A wheel runs on two sealed ball bearings on a fixed axle, and a screw in the axle's end clamps their inner rings. This part carries the clamping force from one ring to the other, so that the bearings are not squeezed sideways.

- Bearings: bore 15.875 mm. The flat end of each inner ring runs from 16.5 to 21.6 mm diameter; the seal begins beyond that.
- The inner rings' facing ends are 36.5 mm apart, the same distance as the shoulders for the outer rings in the hub.
- The axle between them is 15.86 mm in diameter.
- Clamping force: up to 9.4 kN from an M8 screw.
- Four a year, running indoors.

Length is what matters here. If the ring is shorter than 36.5 mm, the screw loads the balls sideways; if it is longer, the outer rings no longer sit against their shoulders. So the ring is turned and parted off, then faced to length.

The outside is 21 mm, just inside the inner ring's edge, so it cannot rub on the seals. The bore is 16.5 mm, which clears the axle by 0.6 mm and slides on easily.

After the 0.5 mm chamfers each end bears on a ring from 17.5 to 20 mm diameter, or 74 mm². At 9.4 kN that is 128 MPa. 6061-T6 yields at about 276 MPa, so light aluminium does.

The model, in FreeCAD:

```python
"""Bearing spacer."""

import FreeCAD as App
import Part
from FreeCAD import Vector

BREAK = 0.5  # lead-in on turned ends and bores
R10 = (15.875, 34.925, 8.73)  # wheel bearing: bore, outside, width
BEARING_GAP = 36.5
AXLE_COLLAR = 21

outside = Part.makeCylinder(AXLE_COLLAR / 2, BEARING_GAP)
bore = Part.makeCylinder((round(R10[0]) + 0.5) / 2, BEARING_GAP)
spacer = outside.cut(bore)

ends = [e for e in spacer.Edges if isinstance(e.Curve, Part.Circle)]
result = spacer.makeChamfer(BREAK, ends)
Part.show(result)
```
